In a spring coiling machine, this blade shears 8 mm wire of 1500 MPa 100 times a minute, coming down on a 32 mm stroke beside the flat left side of a fixed mandrel. Measured at the bottom of the stroke from the anvil's edge, the holder's centre line and its pocket floor, the flat lies 8 mm left, the coil's top 10 mm up and the next turn 18.7 mm in front; a pitch finger behind the coil, its front 7 mm before the pocket floor, has a top edge that rises from 6 mm below the anvil's edge at 16 mm left to 1 mm below it at 24 mm left; the pocket, 40 mm wide and 20.5 mm deep with 5.5 mm corner radii, runs from 67.5 to 164.5 mm up, with a 12 mm hold-down screw at 92.5 mm and a backing screw behind the tool. The blade must set 6 mm lower or 42 mm higher, stay in when the hold-down screw is slack, and bear 53 kN in the cut (50.3 mm² × 1500 × 0.7) or 88 kN at the motor's peak (1580 N m / 18 mm); 40 are needed a year.

High-speed steel M2 keeps its edge against 1500 MPa wire, also when steady cutting warms it. The blade is milled soft and hardened, then ground on the shank and on both faces of the edge.

The shank is 39.95 × 20 mm to fit the pocket. Only its left 11.4 mm reaches down as a blade, 0.6 mm clear of the mandrel's flat. The end slopes up by 2 mm away from the anvil, so the corner beside the anvil bites first. At the lowest setting a sharp outer corner would end 6 − 2 = 4 mm below the anvil's edge, where the pitch finger's top stands 3.5 mm below it, and strike the finger by 0.5 mm. So that corner has a bevel of 3 mm. The slope now ends 17 mm left, where the finger's top stands 5.4 mm below the anvil's edge: 5.4 − 4 = 1.4 mm of room. The blade's inner flank stays straight for 11 mm, which clears the coil's top at 10 mm before the body widens.

In front, the blade is cut back to 17 mm from the pocket floor and passes 1.7 mm behind the next turn. A recess 14 mm wide, 60 mm long and 1.5 mm deep takes the hold-down screw: 60 − 12 = 48 mm of setting, and its ends catch a loose blade. Bevels of 6 mm at the butt clear the pocket's corner radii.

The model, in OpenSCAD:

```openscad
// Cutter. Its bevelled edge passes the mandrel's flat.
// x runs right from the holder's centre line, y up and z to the front. With the blade at the bottom of its stroke,
// the anvil's edge lies at y = 57.5; the pocket floor is z = 63

$fn = 96;
eps = 0.01;

PLAY = 0.05;  // the shank's whole play across the pocket
WIRE_D = 8;
WIRE_OUT = 75;
THROW = 16;
CRANK_POSE = 70;
STROKE_LEFT = round(10 * THROW * (1 + sin(90 + CRANK_POSE))) / 10;
TOOL_HALF = 20;
TOOL_Z = [63, 83];
TOOL_END = 180;
TOOL_CORNER = 5.5;
TOOL_SETTING = [-6, 42];  // down and up, by the backing screw, for coils of 44 to 92 outside
TOOL_CLAMP_Y = 150;
TOOL_SET_SCREW = 12;
TOOL_FLAT = 1.5;  // it bears in a recess so deep, which keeps the loosened tool in
CUTTER_TIP = 36 + STROKE_LEFT;  // the stroke ends at the anvil's edge
CUTTER_RAKE = 2;
CUTTER_BEVEL = 3;  // on the outer corner, which clears the pitch finger at the lowest setting
CUTTER_FLANK = 14;
BLADE_GAP = 0.6;
BLADE_FRONT = WIRE_OUT + 5 * WIRE_D / 8;  // at the cut a closed turn has risen a third of a wire, so the next one stays 1.7 clear
MANDREL = [16, 36];

SHANK_HALF = TOOL_HALF - PLAY / 2;
BLADE_X = MANDREL[0] / 2 + BLADE_GAP;
BUTT_BEVEL = TOOL_CORNER + 0.5;
BUTT = [
    [SHANK_HALF, TOOL_END - BUTT_BEVEL],
    [SHANK_HALF - BUTT_BEVEL, TOOL_END],
    [BUTT_BEVEL - SHANK_HALF, TOOL_END],
    [-SHANK_HALF, TOOL_END - BUTT_BEVEL]
];
CUTTER_OUTLINE = [
    [-SHANK_HALF, CUTTER_TIP + CUTTER_RAKE + CUTTER_BEVEL],
    [CUTTER_BEVEL - SHANK_HALF, CUTTER_TIP + CUTTER_RAKE],
    [-BLADE_X, CUTTER_TIP],
    [-BLADE_X, CUTTER_TIP + CUTTER_FLANK, 6],
    [SHANK_HALF, CUTTER_TIP + 40],
    each BUTT
];
CUTTER_RELIEF = [
    [CUTTER_TIP - 2, BLADE_FRONT],
    [CUTTER_TIP + CUTTER_FLANK, BLADE_FRONT, 6],
    [CUTTER_TIP + CUTTER_FLANK + 10, TOOL_Z[1] + 2],
    [CUTTER_TIP - 2, TOOL_Z[1] + 2]
];

function xy(p) = [p[0], p[1]];
function unit(v) = v / norm(v);

// The arc of radius r that rounds corner p between its neighbours.
function corner_arc(before, p, after, r, steps = 16) =
    let (
        a = unit(before - p),
        b = unit(after - p),
        half = acos(a * b) / 2,
        inward = unit(a + b),
        centre = p + inward * r / sin(half),
        mid = atan2(-inward[1], -inward[0]),
        sweep = sign(cross(-a, b)) * (180 - 2 * half)
    )
    [for (i = [0:steps])
        let (t = mid + sweep * (i / steps - 0.5))
        centre + r * [cos(t), sin(t)]];

// An outline of corners [u, v] or [u, v, radius].
module outline(points) {
    n = len(points);
    polygon([
        for (i = [0:n - 1])
            let (p = points[i])
            each len(p) > 2
                ? corner_arc(xy(points[(i + n - 1) % n]), xy(p), xy(points[(i + 1) % n]), p[2])
                : [p]
    ]);
}

module tool_recess() {
    half = TOOL_SET_SCREW / 2;
    low = TOOL_CLAMP_Y - TOOL_SETTING[1] - half;
    high = TOOL_CLAMP_Y - TOOL_SETTING[0] + half;
    translate([0, 0, TOOL_Z[1] - TOOL_FLAT])
        linear_extrude(TOOL_FLAT + eps)
            offset(r = TOOL_CORNER) offset(delta = -TOOL_CORNER)
                translate([-half - 1, low])
                    square([2 * (half + 1), high - low]);
}

module cutter() {
    difference() {
        translate([0, 0, TOOL_Z[0]])
            linear_extrude(TOOL_Z[1] - TOOL_Z[0])
                outline(CUTTER_OUTLINE);
        translate([-TOOL_HALF, 0, 0])
            rotate([90, 0, 90])
                linear_extrude(2 * TOOL_HALF)
                    outline(CUTTER_RELIEF);
        tool_recess();
    }
}

cutter();
```
